Design the bottom end of a single-acting lift ram. The barrel is steel tube, 70 mm bore and 80 mm outside, and will be welded on. The ram stands on a 25 mm mast plate and is held by one M10 x 35 screw from below, on the ram's axis.

Oil comes in from the side through an M18 x 1.5 port to ISO 9974. The port's centre must be 30 mm above the plate, because the hose elbow passes through an opening there, and its sealing face may be no more than 40 mm from the axis. Flow is 7.6 l/min, and pressure reaches 170 bar. When the ram is down, its guide piston, just under 70 mm in diameter, lands on this part, and oil must still get under it. We need 200 a year.

Everything here is round except the port, so it is turned from S355, which welds well to the tube. The body is 80 mm in diameter, flush with the barrel, and 45 mm high. On top a 69.7 mm spigot, 8 mm tall, centres the tube for welding and gives the piston a flat landing.

The port needs a flat seat, so I mill one 2.5 mm deep and 26 mm high, 37.5 mm from the axis. Its upper edge is only 2 mm below the joint with the tube, where the weld would run into a seat cut beforehand, so the seat, the port and the way in from it are cut after welding, and the chips flushed out. A 10 mm way runs in from it and meets an 11.5 mm way down from the top, which opens in the middle under the piston. Oil moves at about 1.6 m/s there.

The M10 thread is 13 mm deep. Its drill point ends 20 mm up and that of the way from the top at 23.5, so 3.5 mm of steel separates them. At 170 bar the end force is at most 65 kN, or 56 MPa in the tube's wall at the weld. That takes a weld through the full 5 mm, and two square edges set flush would leave no groove for it. So I ask the barrel's designer for a 4 mm bevel at 45 degrees round the outside of the tube's end. That leaves a 1 mm root face, which stands on this part with the spigot behind it. This part's edge stays square, because the port's seat is so near.

The model, in FreeCAD:

```python
"""Free ram base."""

import FreeCAD as App
import Part
from FreeCAD import Vector

BARREL_WALL, PORT_FLAT, PORT_HALF = 5, 2.5, 13
BASE_H = 45
BASE_SPIGOT = 8
PORT_Z = 30
FREE_RAM = dict(bore=70, port=18, way=10)
PITCHES = {3: 0.5, 4: 0.7, 5: 0.8, 6: 1, 8: 1.25, 10: 1.5, 12: 1.75, 16: 2}  # ISO 261 coarse
X = Vector(1, 0, 0)
Z = Vector(0, 0, 1)


def turned(profile, start=(0, 0, 0), way=Z):
    """Revolves corners (diameter, height) about the line from start along way."""
    points = [Vector(d / 2, 0, h) for d, h in profile]
    section = Part.Face(Part.makePolygon(points + points[:1]))
    solid = section.revolve(Vector(0, 0, 0), Z, 360)
    solid.Placement = App.Placement(Vector(*start), App.Rotation(Z, way))
    return solid


def drilled(d, spot, way, depth, tap=False, pitch=None):
    """A blind hole from spot along way. depth is that of the thread, or of the full diameter."""
    pitch = pitch or PITCHES.get(d, 0)
    core = round(d - pitch + 0.01, 1) if tap else d
    deep = depth + 3 * pitch if tap else depth
    profile = [(0, 0), (d, 0), (d, depth)]
    if tap:
        profile += [(core, depth), (core, deep)]
    profile.append((0, deep + 0.3 * core))
    return turned(profile, spot, way)


def base_profile(ram):
    b, top = ram["bore"], BASE_H + BASE_SPIGOT
    return [(0, 0), (b + 8, 0), (b + 10, 1), (b + 10, BASE_H), (b - 0.3, BASE_H), (b - 0.3, top - 1), (b - 2.3, top), (0, top)]


def port_seat(ram):
    """From the ram's axis to the flat that the hose fitting seals on."""
    return ram["bore"] / 2 + BARREL_WALL - PORT_FLAT


ram = FREE_RAM
seat = port_seat(ram)

base = turned(base_profile(ram))
base = base.cut(Part.makeBox(ram["bore"] - seat, 40, 2 * PORT_HALF, Vector(seat, -20, PORT_Z - PORT_HALF)))  # the port's seat; it, the port and the way in from it are cut after the barrel is welded on
base = base.cut(drilled(10, (0, 0, 0), Z, 13, tap=True))
base = base.cut(drilled(ram["way"] + 1.5, (0, 0, BASE_H + BASE_SPIGOT), -Z, BASE_H + BASE_SPIGOT - PORT_Z + 3))
base = base.cut(drilled(ram["way"], (seat, 0, PORT_Z), -X, seat - 1))
base = base.cut(drilled(ram["port"], (seat, 0, PORT_Z), -X, 14, tap=True, pitch=1.5))  # port M18 x 1.5, ISO 9974

result = base.removeSplitter()
Part.show(result)
```
